- Holds three toy beams together: one on one side of a datum plane, two stacked on the other.
- The beams are 7.8 mm thick at 8 mm pitch, so their outer faces lie at -7.9 and +15.9 mm.
- Their holes are 4.9 mm at mid-depth and widen to 4.96 mm at the counterbores, which measure 6.2 x 0.8 mm at every face.
- Nothing may stand out beyond the outer faces.
- A child pushes it in and pulls it out by hand, many times; about 10 to 15 N is right.
- In place it sees 5 N along its axis, and up to about 60 N sideways where it holds a lever whose end is blocked.
- 1.5 million a year.

The pin must snap by hand and survive it often, so I want a springy, slippery plastic: acetal, injection moulded. It is a tube of 4.7 mm outside and 3.1 mm bore, 23.8 mm long.

A slot 1 mm wide and 6.4 mm deep splits each end into two legs. Their lips measure 5.3 mm, 0.2 mm a side more than a 4.9 mm hole; the shoulders of the round lip touch first, so each leg gives 0.24 mm to pass. With 5.9 mm from slot root to lip, the strain is 3 x 0.24 x 0.96 / 5.9² = 2.0%, which acetal takes repeatedly. Ramps on both sides of the lip let it go in and come out.

The collar is 5.9 mm across and 1.5 mm long, with 0.65 mm of it in each counterbore, and stops the pin at the datum. The tube's section is 9.8 mm², so 60 N sideways gives a mean shear of 6 MPa. Two flats on the collar leave room for the gate's scar. The middle beam meets no lip; narrow ribs at 4.88 mm, just clear of its hole, only centre it, and the collar and the outer beam, which the lip holds, shut it in. Ribs that grip would hold it too hard for a child: the tube isn't slit there, and each mm of rib pushes back with roughly 390 N per mm of squeeze. At 4.98 mm, which is 0.024 mm a side on average, four ribs would press with 0.024 x 390 x 4 x 6.2 = 230 N, which at a friction of 0.2 takes about 46 N to slide, not 10 to 15 N. The outer beam's lip takes about 13 N to pull out at the same moment, so the ribs have next to nothing to add: even at 4.94 mm, where they touch over only 3.8 mm, they would take 0.01 x 390 x 4 x 3.8 x 0.2 = 12 N, and the pin 25 N. Clear of the hole they add nothing, and the pin comes out at the lip's 13 N.

The model, in CadQuery:

```python
"""Long pin."""

import cadquery as cq

PITCH = 8
END_PLAY = 0.1
PIN_D, PIN_BORE, PIN_SLOT = 4.7, 3.1, 1.0
SLOT_DEPTH, COLLAR_D, COLLAR_LENGTH, COLLAR_FLATS = 6.4, 5.9, 1.5, 5.4  # the flats leave room for the gate's scar
LIP_D, LIP_LEAD_IN, LIP_LAND, LIP_BACK = 5.3, 0.45, 0.1, 0.4  # about 10 N to push in and 13 N to pull out
RIB_D, RIB_WIDTH, RIB_SPACING = 4.88, 0.7, 3.4  # just clear of the 4.9 mm holes: the ribs centre a beam and don't grip it


def pin_end(holes, ribbed):
    """One end of a pin, from the middle of the collar up: a tube that ends in two springy legs, whose lips ramp into a hole and out of it."""
    tip = holes * PITCH - END_PLAY
    crest = tip - LIP_LEAD_IN - LIP_LAND
    tube = (
        cq.Workplane("XZ")
        .polyline([(PIN_BORE / 2, 0), (PIN_D / 2, 0), (PIN_D / 2, crest - LIP_BACK), (LIP_D / 2, crest), (LIP_D / 2, crest + LIP_LAND), (PIN_D / 2, tip), (PIN_BORE / 2, tip)])
        .close()
        .revolve(360, (0, 0), (0, 1))
    )
    # the lips fall away toward the slot, where the legs can't give
    tube = tube.intersect(cq.Workplane("XY").slot2D(LIP_D + 0.1, PIN_D + 0.1, 90).extrude(tip))
    collar = (
        cq.Workplane("XY")
        .circle(COLLAR_D / 2)
        .circle(PIN_BORE / 2)
        .extrude(COLLAR_LENGTH / 2)
        .intersect(cq.Workplane("XY").rect(2 * COLLAR_D, COLLAR_FLATS).extrude(COLLAR_LENGTH / 2))
    )
    part = tube.union(collar)
    if ribbed:
        rib_length = crest - LIP_BACK - COLLAR_LENGTH
        base = cq.Workplane("XY", origin=(0, 0, COLLAR_LENGTH / 2))
        bars = base.rarray(1, RIB_SPACING, 1, 2).rect(2 * RIB_D, RIB_WIDTH).extrude(rib_length)
        ribs = base.circle(RIB_D / 2).circle(PIN_BORE / 2 + 0.3).extrude(rib_length).intersect(bars)
        part = part.union(ribs)
    return part.cut(cq.Workplane("XY").box(2 * LIP_D, PIN_SLOT, 2 * SLOT_DEPTH).translate((0, 0, tip)))


holes_above = 2
ribbed = True

result = pin_end(holes_above, ribbed).union(pin_end(1, ribbed).rotate((0, 0, 0), (1, 0, 0), 180))
```
